- The spray lance of a washing drone tilts in this piece, on top of the body.
- Datum: body centreline on the flat lid; y forward, z up; mm.
- Screws down into the lid: 2.9 mm tapping, at x ±26, y −6, 28 and 80.
- A hoop crosses the lid under the piece: y 17 to 39, 5.5 high. The screws at y 28 pass through it.
- Lance keel: 30 wide, on an M5 pivot bolt at y 90, z 25.
- The lance's valve housing tilts with it, over the rear of the piece: 54 wide, y −21 to 51, underside at z 27 when the lance is level. It must clear the piece and its screw heads at 8° up.
- A second M5 bolt in the keel, 55 ahead of the pivot, is clamped by hand at any tilt from 20° down to 8° up.
- Nozzle thrust: 20 N, or 10.2 N m at the pivot; it lifts with 15 N at y 772.
- Wet, outdoors. 100 a year.

Two cheeks, 30.3 mm apart, take the 30 mm keel with just enough play to swing, and the bolts can still pull them shut on it. They are 4.45 mm thick: stiff enough to guide the lance, thin enough to bend in when clamped. At 55 mm from the pivot, 10.2 N m becomes 185 N, which a hand-tightened M5 holds by friction. Arc slots let that bolt follow the tilt, and their ends are the stops.

The nozzle's lift tries to peel the front up. About the tail edge it makes 15 N x 785 mm = 12 N m, and the front pair of screws, 93 mm away, would see 65 N each even alone. So the base runs well back, 14 mm high at the front screws and 9 mm at the tail. A notch fits over the hoop and locates the piece fore and aft. Three windows in each cheek save weight. Printed PA12 gives base and cheeks in one piece, then it is painted.

The model, in CadQuery:

```python
"""Lance mount. Bridges the hoop and carries the cheeks that the lance swings between.

Here z starts 124 below the flat lid, whose top is at ROOF.
"""

import math

import cadquery as cq

SIDES = (1, -1)  # right, left; the nose points to +y


def both(*spots):
    return [(side * x, *rest) for x, *rest in spots for side in SIDES]


BODY_Z = 287
HOOP_Y = (17, 39)
LID_Z = 93
LID_TOP = 31
MOUNT_SCREWS = both((26, -6), (26, 28), (26, 80))
ROOF = LID_Z + LID_TOP
HOOP_TOP = 5.5
MOUNT_HALF = 31
MOUNT_TAIL = 9
MOUNT = 14
LANCE_Z = 457
PIVOT = (90, -21)
CHEEK = (15.15, 19.6)
CLAMP_R = 55
TILT = (-20, 8)


def block(half, ys, zs):
    return cq.Workplane(origin=(0, ys[0], zs[0])).box(
        2 * half, ys[1] - ys[0], zs[1] - zs[0], centered=(True, False, False)
    )


def rounded(corners, radius):
    return cq.Sketch().polygon([*corners, corners[0]]).vertices().fillet(radius)


def polar(r, angle):
    return r * math.cos(math.radians(angle)), r * math.sin(math.radians(angle))


pivot = (PIVOT[0], PIVOT[1] + LANCE_Z - BODY_Z)

mount = block(MOUNT_HALF, (-13, 88), (ROOF, ROOF + MOUNT_TAIL)).edges("|Z").fillet(4)
mount = mount.union(block(MOUNT_HALF, (5, 88), (ROOF, ROOF + MOUNT)).edges("|Z").fillet(4))
mount = mount.cut(block(CHEEK[0], (-20, 90), (ROOF + 5, ROOF + MOUNT)))

cheek = (
    cq.Workplane("YZ")
    .workplane(offset=CHEEK[0])
    .placeSketch(rounded([(2, ROOF + 1), (112, ROOF + 1), (128, 120), (157, 120), (166, 140), (160, 165), (78, 165), (54, 144), (2, 137)], 2))
    .extrude(CHEEK[1] - CHEEK[0])
)
mount = mount.union(cheek).union(cheek.mirror("YZ"))

mount = mount.cut(block(40, (HOOP_Y[0] - 0.3, HOOP_Y[1] + 0.3), (ROOF, ROOF + HOOP_TOP)))

for window in ([(66, 140), (83, 140), (77, 149)], [(98, 135), (120, 135), (109, 154)], [(118, 156), (126, 141), (133, 156)]):
    mount = mount.cut(cq.Workplane("YZ").placeSketch(rounded(window, 2)).extrude(30, both=True))

swing = cq.Workplane("YZ", origin=(0, *pivot))
mount = mount.cut(swing.circle(5.2 / 2).extrude(30, both=True))

inner, outer = CLAMP_R - 5.2 / 2, CLAMP_R + 5.2 / 2
middle = sum(TILT) / 2
slot = (
    swing.moveTo(*polar(outer, TILT[0]))
    .threePointArc(polar(outer, middle), polar(outer, TILT[1]))
    .tangentArcPoint(polar(inner, TILT[1]), relative=False)
    .threePointArc(polar(inner, middle), polar(inner, TILT[0]))
    .tangentArcPoint(polar(outer, TILT[0]), relative=False)
    .close()
    .extrude(30, both=True)
)
mount = mount.cut(slot)

screws = cq.Workplane(origin=(0, 0, ROOF)).pushPoints(MOUNT_SCREWS).circle(3.2 / 2).extrude(MOUNT)
mount = mount.cut(screws)

result = mount
```
